This plate tops the right-hand carriage of a laser engraver's gantry. Datum is the side rail's axis, x outward, y to the rear, in mm.

- Four wheels hang below on 5 mm axles at (±20, ±26). The inner two sit in eccentric spacers, spigot 7.1, throw 0.6, and must adjust toward the rail.
- The gantry rail, 20 wide, lies on top along y 0 and ends at x 15. Its M4 screws come down at x -18 and 5.
- A NEMA 17 motor stands above at (38, 0) on four 20 mm spacers, holes on a 31 square. Its 16 mm pulley dips 1 below the plate's upper face.
- A laser plug, 8.3 × 4.2 with a key 0.8 proud in front, stands at (-21.5, -10), its top 4.9 under the plate. It needs more than 5 of lift, and its wires leave upward.
- A loom passes the outer end and must be held there.
- The head comes to x -31 at the plate's level. Higher up its wings reach x -14. Behind the gantry rail the wing runs 1 above the plate; in front its lower edge slopes from 1 above the plate at x -31 to 22 above it at x -14.

Loads: 14 N of weight, and 40 N of belt pull 10 above the plate. We need 2,000 yearly.

The neighbours sit just above or below one level, so a flat 5 mm plate of 5052 aluminium is enough. It is laser-cut, and the axle, spigot and threaded holes are made in a jig because they set the wheels' alignment.

The body is 61 × 70 mm and starts at x -30, 1 mm short of the head. A tab 41 mm wide runs out to x 58 under the motor. Belt pull bends it by 40 N × 12.5 mm; across the 18 mm pulley hole that is about 5 MPa. The hole leaves 1 mm round the pulley.

Outer axles have 5.2 mm holes. The inner spigot holes are 7.2 mm and sit at y ±26.6. With the throw lying along the rail, turning a spacer either way moves its wheel across the rail.

A 20 × 11 mm window lets the laser's plug rise clear of its socket and brings its wires up in front of the gantry rail. It runs on to x -6.5, so the wires can lean outward under the head's front wing and rise beyond its tip. A hole 5 mm from the tab's end takes the loom's tie.

The part in CadQuery (millimetres):

```python
"""Right upper plate."""

import cadquery as cq

RAIL = 20
PLATE = 5
FRAME_WIDTH = 500
SIDE_X = (FRAME_WIDTH - RAIL) / 2
CLEAR_M3 = 3.4
AXLE_HOLE = 5.2
WHEEL_ROW = 20
THROW = 0.6
SPIGOT_HOLE = 7.2
MOTOR_HOLES = 31
MOTOR_X = 278
FLANGE_D = 16
WHEEL_PITCH = 52
SIDE_PLATE, SIDE_PLATE_CORNER, TAB_END, TAB_WIDTH = (61, 70), 8, 58, 41
SIDE_PLATE_SHIFT = 0.5
MOTOR_OUT = MOTOR_X - SIDE_X
GANTRY_SCREWS = (-18, 5)
LEAD_WINDOW, LEAD_WINDOW_AT, TIE_HOLE_AT = (20, 11), (-16.5, -12.5), (53, -5)  # the laser's plug lifts into this window


def rounded_plate(corners, thickness):
    """A plate with a closed outline through (x, y, corner radius)."""
    body = cq.Workplane("XY").polyline([c[:2] for c in corners]).close().extrude(thickness)
    for x, y, radius in corners:
        if radius:
            corner = cq.selectors.NearestToPointSelector((x, y, thickness / 2))
            body = body.edges("|Z").edges(corner).fillet(radius)
    return body


def square(pitch):
    return [(sx * pitch / 2, sy * pitch / 2) for sx, sy in ((-1, -1), (1, -1), (1, 1), (-1, 1))]


SIDE_WHEELS = [(sx * WHEEL_ROW, sy * WHEEL_PITCH / 2) for sx in (1, -1) for sy in (-1, 1)]
MOTOR_SCREWS = [(MOTOR_OUT + x, y) for x, y in square(MOTOR_HOLES)]
SPIGOT_SEATS = [(x, y + THROW * (1 if y > 0 else -1)) for x, y in SIDE_WHEELS[2:]]
GANTRY_THREADS = [(x, 0) for x in GANTRY_SCREWS]


def side_plate():
    inner, outer, side = SIDE_PLATE_SHIFT - SIDE_PLATE[0] / 2, SIDE_PLATE_SHIFT + SIDE_PLATE[0] / 2, SIDE_PLATE[1] / 2
    half = [(inner, -side, SIDE_PLATE_CORNER), (outer, -side, SIDE_PLATE_CORNER), (outer, -TAB_WIDTH / 2, 3), (TAB_END, -TAB_WIDTH / 2, 2)]
    return rounded_plate([*half, *[(x, -y, r) for x, y, r in reversed(half)]], PLATE)


def upper_plate():
    return (
        side_plate()
        .faces(">Z")
        .workplane(origin=(0, 0, PLATE))
        .pushPoints(SIDE_WHEELS[:2])
        .hole(AXLE_HOLE)
        .pushPoints(SPIGOT_SEATS)
        .hole(SPIGOT_HOLE)
        .pushPoints(GANTRY_THREADS)
        .hole(4)  # M4
    )


lead_window = (
    cq.Workplane("XY")
    .center(*LEAD_WINDOW_AT)
    .rect(*LEAD_WINDOW)
    .extrude(PLATE)
    .edges("|Z")
    .fillet(2.5)
)

result = (
    upper_plate()
    .pushPoints([*MOTOR_SCREWS, TIE_HOLE_AT])
    .hole(CLEAR_M3)
    .pushPoints([(MOTOR_OUT, 0)])
    .hole(FLANGE_D + 2)
    .cut(lead_window)
)
```
